- Where a wheel shaft ends inside its bearing housing, this part shuts the housing against grit and holds the grease.
- All depths run inward from the housing's machined face.
- Bore 125 mm; six M10 threads on a 160 mm circle.
- The shaft's end turns 8 mm inside the face. Its lock nut starts at 11 mm, and the tab washer behind it is 98 mm across.
- The bearing's outer ring lies at 24.5 mm. Some housings have a 3 mm ring against it, which must be kept to about 0.5 mm of float; the rest need about 3.5 mm.
- The bearing may push outward with 3 kN.
- 720 pieces a year.

This is a lid with a stop for the bearing on its inner side. I sand-cast it in iron and turn only what fits or seals.

The flange is 190 across and 10 thick, with six 11 mm holes. A spigot 21 long fits the 125 bore and ends 3.5 mm from the bearing, or 0.5 mm from the extra ring. At 3 kN each screw carries 0.5 kN.

The hollow inside the spigot stays as cast, because nothing touches it. It has 3° of draft and runs from 112 mm at the mouth to 110 at the floor. That leaves about 7 mm round the tab washer. The floor is level with the housing's face, so the shaft's end has its 8 mm. A shallow boss, 3 mm high, stands on the outside.

The model, in CadQuery:

```python
"""End cover."""

import math
import cadquery as cq

BEARING_OD = 125
LEAD_IN = 1
CASTING_STOCK = 3
COVER_D, COVER_T, COVER_PCD, COVER_BOLTS, COVER_BOSS_D, COVER_BOSS_H = 190, 10, 160, 6, 120, 3
SPIGOT_D = BEARING_OD - 0.06
SPIGOT_L = 21
SPIGOT_BORE = 112
COVER_DRAFT = 3
CLEAR = {4: 4.5, 5: 5.5, 6: 6.6, 8: 9, 10: 11, 16: 17.5, 20: 22}


def cover_blank():
    """The flange stands on z = 0; the spigot points to -z and stops the bearing's outer ring."""
    spigot = (
        cq.Workplane("XY")
        .circle(SPIGOT_D / 2)
        .extrude(-SPIGOT_L)
        .faces("<Z")
        .edges()
        .chamfer(LEAD_IN)
    )
    return (
        cq.Workplane("XY")
        .circle(COVER_D / 2)
        .extrude(COVER_T)
        .faces(">Z")
        .edges()
        .chamfer(LEAD_IN)
        .union(spigot)
        .faces(">Z")
        .workplane(origin=(0, 0, 0))
        .polarArray(COVER_PCD / 2, 0, 360, COVER_BOLTS)
        .hole(CLEAR[10])
    )


def cover_hollow():
    """The end cover's hollow, which stays as cast."""
    floor, deep = SPIGOT_BORE / 2 - 1, SPIGOT_L + CASTING_STOCK
    return (
        cq.Workplane("XY", origin=(0, 0, -deep))
        .circle(floor + deep * math.tan(math.radians(COVER_DRAFT)))
        .extrude(deep, taper=COVER_DRAFT)
        .faces(">Z")
        .edges()
        .fillet(4)
    )


boss = (
    cq.Workplane("XY", origin=(0, 0, COVER_T))
    .circle(COVER_BOSS_D / 2)
    .extrude(COVER_BOSS_H, taper=45)
)

result = cover_blank().union(boss).cut(cover_hollow())
```
